A ring of 36 crossed rollers is filled through a 9 mm hole in its side. The last roller has to slide in radially between two separators already in place; this is the separator on either side of it.

- Rollers: 6 across, 5.8 long; nominal gap to each neighbour 1.293.
- The other 34 gaps hold separators with hollow faces, 1.27 thick at the waist.
- It must let the last roller pass without catching.
- The pair sets the row's total play, about 0.8 mm, after each row has been gauged.
- It must move freely in a raceway channel 6 square.
- It lets grease through.
- 6,000 a year, in pairs.

Anything that reaches round a roller would block the last one, so both faces are flat. What remains is a disc 5.1 across with a 1.5 grease hole, which leaves it 0.9 of room in the channel.

Its nominal thickness is 1.27, which is 0.023 under the gap and gives 0.8 mm over 36 gaps. Every row measures a little differently, so a fixed mould wouldn't do. The discs are turned from PA6 rod, and the parting tool's offset sets the thickness for each pair.

The model, in OpenSCAD:

```openscad
// Closing spacer. Flat, so that the last roller slides in between two of them; each pair is cut to the thickness that sets its row's play.

$fn = 96;

SPACER_D = 5.1;
SPACER_HOLE_D = 1.5;
SPACER_WAIST = 1.27;  // neighbouring rollers are 1.293 apart: 0.8 of play in the whole row, for damp and warmth

eps = 0.01;

module spacer() {
    difference() {
        cylinder(d = SPACER_D, h = SPACER_WAIST, center = true);
        cylinder(d = SPACER_HOLE_D, h = SPACER_WAIST + 2 * eps, center = true);
    }
}

spacer();
```
